Close the underside of a flameproof camera yoke. Datum: pan axis on the yoke's lower face, x forward.

The face is a U: x −46 to 58 across y ±145, with arms at |y| 88 to 145 running forward to x = 130. Each half of the mouth has corners (−43, 123), (−28, 138), (69, 138), (73, 131.5), (112, 131.5), (112, 91), (55, 91), and steps round the screws. The seat lies 0.5 outside it, 13 deep.

M6 threads: x −40 and 52 at y ±32 and ±80; (−39, ±138); (78, ±139). Each holds an 8 mm sleeve standing 5.8 proud. M5 threads: (118, ±116), (84, ±93). The gasket is 0.8 when squeezed.

At 1 MPa inside, the walls push outward with up to 3.9 kN a sleeve. Flame path: at least 12.5 long, gap 0.3 at most. A 64 × 84 board centred at (5, 83) sits inside, on M3 screws 4.5 in from its edges. Exposed to the mine; no light alloy. 100 a year.

The cover has to seal a flame path and also tie the yoke's walls together. I cast it in duplex stainless steel 1.4470 by the lost-wax process, since lip, ribs and posts would otherwise be milled from thick plate, and then mill the lip.

The plate is 5 mm, so with the gasket it comes level with the sleeves and the M6 screws tighten on steel. The twelve sleeve holes are reamed to 8.05, and 3.9 kN presses on each with 3,900 / (8 × 5) = 98 MPa. But the sleeves push toward the edge, and outside ten of the holes only 2 mm of plate are left: 3,900 / (2 × 2 × 5) = 195 MPa of shear. Cast 304 yields near 0.58 × 205 = 119 and is too weak there. Hence the duplex steel, with a yield of at least 415 MPa, which is 240 in shear. Slow cooling makes it brittle, so the casting is solution-annealed and quenched before the lip is milled and the holes are reamed. Six ribs, 6 wide and 12 high, cross the inside. Between the widest pair, 58 mm apart, 1 MPa bends the plate with 67 MPa.

The lip is 2.5 thick and 13.6 high. It enters the seat by 12.8 mm with 0.1 of play, and that is the length of the flame path. A lip 13.8 high would enter by 13, the seat's whole depth, and could strike its floor before the plate is level with the sleeves; at 13.6, 0.2 stays free. Four posts, 16 high, lift the board over the ribs. Their M3 threads are blind, so no hole opens the wall.

CAD program (FreeCAD, mm):

```python
"""Yoke cover. Its lip is the flame path, and its reamed holes hold the yoke's walls in. No hole for the head board goes through it.
The origin lies on the pan axis at the plate's inner face, 0.8 below the yoke's lower face; z runs up into the yoke."""

import math

import FreeCAD as App
import Part
from FreeCAD import Vector

PITCH = {3: 0.5, 4: 0.7, 5: 0.8, 6: 1, 8: 1.25, 10: 1.5, 12: 1.75, 16: 2}
CLEAR = {3: 3.4, 4: 4.5, 5: 5.5, 6: 6.6, 8: 9, 10: 11, 12: 13.5, 16: 17.5}
GASKET_GAP = 0.8
RUN_OUT = 3
HEAD_BOARD, HEAD_BOARD_AT, BOARD_POST = (64, 84), (5, 83), (7, 16)
BOARD_MARGIN = 4.5
FLAME_PATH = 13
SPIGOT_PLAY = 0.1
SPIGOT_T = 2.5
SEAT_STOCK = 0.5
SPIGOT_END = 0.2  # stays free between the lip's end and the seat's floor
SPIGOT_L = FLAME_PATH - SPIGOT_END + GASKET_GAP
YOKE_REAR = -46
YOKE_BRIDGE = 58
YOKE_HALF = 145
FORK_HALF = 88
CAST_WALL = 3
YOKE_ROOM_X = 112
YOKE_COVER_T = 5
CAP_WALL = (71, 131.5)
YOKE_FRAMES = (-80, -32, 32, 80)
YOKE_END_WALL = 7
COVER_RIB = (6, 12)
YOKE_SCREWS = [*[(x, y) for y in YOKE_FRAMES for x in (YOKE_REAR + 6, YOKE_BRIDGE - 6)],  # M6
               *[(x, side * y) for side in (-1, 1) for x, y in ((YOKE_REAR + 7, YOKE_HALF - 7), (CAP_WALL[0] + 7, YOKE_HALF - 6))]]
FORK_SCREWS = [(x, side * y) for side in (-1, 1) for x, y in ((118, 116), (84, 93))]  # M5
SLEEVE_D = 8
SLEEVE_PLAY = 0.05
Z = Vector(0, 0, 1)
SIDES = (-1, 1)


def corners(length, width, margin=0):
    return [(x * (length / 2 - margin), y * (width / 2 - margin)) for x in SIDES for y in SIDES]


def outline(points, z=0, r=0):
    """A polygon; a third number on a point, or r, rounds that corner."""
    rounds = []
    for k, p in enumerate(points):
        corner = Vector(p[0], p[1], z)
        before, after = points[k - 1], points[(k + 1) % len(points)]
        back = (Vector(before[0], before[1], z) - corner).normalize()
        ahead = (Vector(after[0], after[1], z) - corner).normalize()
        radius = p[2] if len(p) > 2 else r
        half = back.getAngle(ahead) / 2
        reach = radius / math.tan(half)
        middle = corner + (back + ahead).normalize() * (radius / math.sin(half) - radius)
        rounds.append((corner + back * reach, middle, corner + ahead * reach, radius))
    edges = []
    for (start, middle, end, radius), following in zip(rounds, rounds[1:] + rounds[:1]):
        if radius:
            edges.append(Part.Arc(start, middle, end).toShape())
        edges.append(Part.makeLine(end, following[0]))
    return Part.Face(Part.Wire(edges))


def shifted(points, by):
    """The closed polyline moved to its left, with mitred corners."""
    moved, n = [], len(points)
    for k, p in enumerate(points):
        legs = [(points[i], points[(i + 1) % n]) for i in (k - 1, k)]
        normals = [Vector(a[1] - b[1], b[0] - a[0], 0).normalize() for a, b in legs]
        mitre = (normals[0] + normals[1]) * (by / (1 + normals[0].dot(normals[1])))
        moved.append((p[0] + mitre.x, p[1] + mitre.y))
    return moved


def studs(z, points, d, height):
    return [Part.makeCylinder(d / 2, height, Vector(x, y, z)) for x, y in points]


def holes(z, points, d, depth):
    return [Part.makeCylinder(d / 2, depth, Vector(x, y, z - depth)) for x, y in points]


def blind_taps(z, points, d, depth, run_out=RUN_OUT):
    """Threads of that depth in holes drilled so many pitches deeper."""
    return holes(z, points, d, depth) + holes(z, points, d - PITCH[d], depth + run_out * PITCH[d])


def board_holes(size, centre=(0, 0)):
    return [(centre[0] + x, centre[1] + y) for x, y in corners(*size, BOARD_MARGIN)]


def with_columns(corners, screws, d):
    """A room's corners, counter-clockwise, with a column round each screw of that size that stands at a wall."""
    points = []
    for a, b in zip(corners, [*corners[1:], corners[0]]):
        start = Vector(a[0], a[1], 0)
        wall = Vector(b[0], b[1], 0) - start
        along = Vector(wall).normalize()
        inward = Z.cross(along)
        points.append(a)
        for station, reach in sorted(((Vector(x, y, 0) - start).dot(along), (Vector(x, y, 0) - start).dot(inward)) for x, y in screws):
            if 0 < reach < d and 0 < station < wall.Length:
                column = [(-d - 3.5, 0), (-d - 0.5, reach + d + 1), (d + 0.5, reach + d + 1), (d + 3.5, 0)]
                for u, v in column:
                    if v or 3 < station + u < wall.Length - 3:
                        at = start + along * (station + u) + inward * v
                        points.append((at.x, at.y))
    return points


def widened(points, by):
    """A room's outline with corners of radius 4, moved outward."""
    face = outline(points, r=4)
    return face.makeOffset2D(by) if by else face


def spigot(room, height):
    """The lip with which a cover enters the milled seat round that room."""
    outer = widened(room, SEAT_STOCK - SPIGOT_PLAY)
    inner = outline(shifted(room, SPIGOT_T - SEAT_STOCK + SPIGOT_PLAY), r=4.2)
    return outer.extrude(Z * height).cut(inner.extrude(Z * height))


def yoke_plan(front, z):
    """The U that the yoke makes in plan."""
    half = [(YOKE_REAR, -YOKE_HALF, 9), (front, -YOKE_HALF, 3), (front, -FORK_HALF, 3), (YOKE_BRIDGE, -FORK_HALF, 3.5)]
    return outline(half + [(x, -y, r) for x, y, r in half[::-1]], z)


def yoke_mouth():
    """The opening under the yoke; ahead of CAP_WALL the outer walls are thick, for the side caps."""
    rear, outer, fork, (step, thick) = YOKE_REAR + CAST_WALL, YOKE_HALF - YOKE_END_WALL, FORK_HALF + CAST_WALL, CAP_WALL
    half = [(rear, 15 - outer, 4), (rear + 15, -outer, 4), (step - 2, -outer, 4), (step + 2, -thick, 4), (YOKE_ROOM_X, -thick, 4), (YOKE_ROOM_X, -fork, 4), (YOKE_BRIDGE - CAST_WALL, -fork, 5)]
    room = with_columns(half + [(x, -y, r) for x, y, r in half[::-1]], FORK_SCREWS, 5)
    return with_columns(room, YOKE_SCREWS, 6)


YOKE_COVER_X = max(x for x, _ in FORK_SCREWS) + 8
HEAD_BOARD_POSTS = board_holes(HEAD_BOARD, HEAD_BOARD_AT)


def yoke_cover_casting():
    plate = yoke_plan(YOKE_COVER_X, -YOKE_COVER_T).extrude(Z * YOKE_COVER_T)
    lip = spigot(yoke_mouth(), SPIGOT_L)
    room = widened(yoke_mouth(), 0).extrude(Z * COVER_RIB[1])
    ribs = []
    for y in (*YOKE_FRAMES, *(side * (YOKE_HALF - YOKE_END_WALL - COVER_RIB[0] / 2) for side in SIDES)):
        rib = Part.makeBox(2 * CAP_WALL[0], *COVER_RIB, Vector(-CAP_WALL[0], y - COVER_RIB[0] / 2, 0))
        ribs.append(rib.common(room))
    posts = studs(0, HEAD_BOARD_POSTS, *BOARD_POST)
    return plate.fuse([lip, *ribs, *posts]).removeSplitter()


cover = yoke_cover_casting()
cover = cover.cut(blind_taps(BOARD_POST[1], HEAD_BOARD_POSTS, 3, 5.5))
cover = cover.cut(holes(0, YOKE_SCREWS, SLEEVE_D + SLEEVE_PLAY, YOKE_COVER_T))  # only 2 of plate stay outside ten of them, hence the duplex steel
cover = cover.cut(holes(0, FORK_SCREWS, CLEAR[5], YOKE_COVER_T))

result = cover.removeSplitter()
Part.show(result)
```
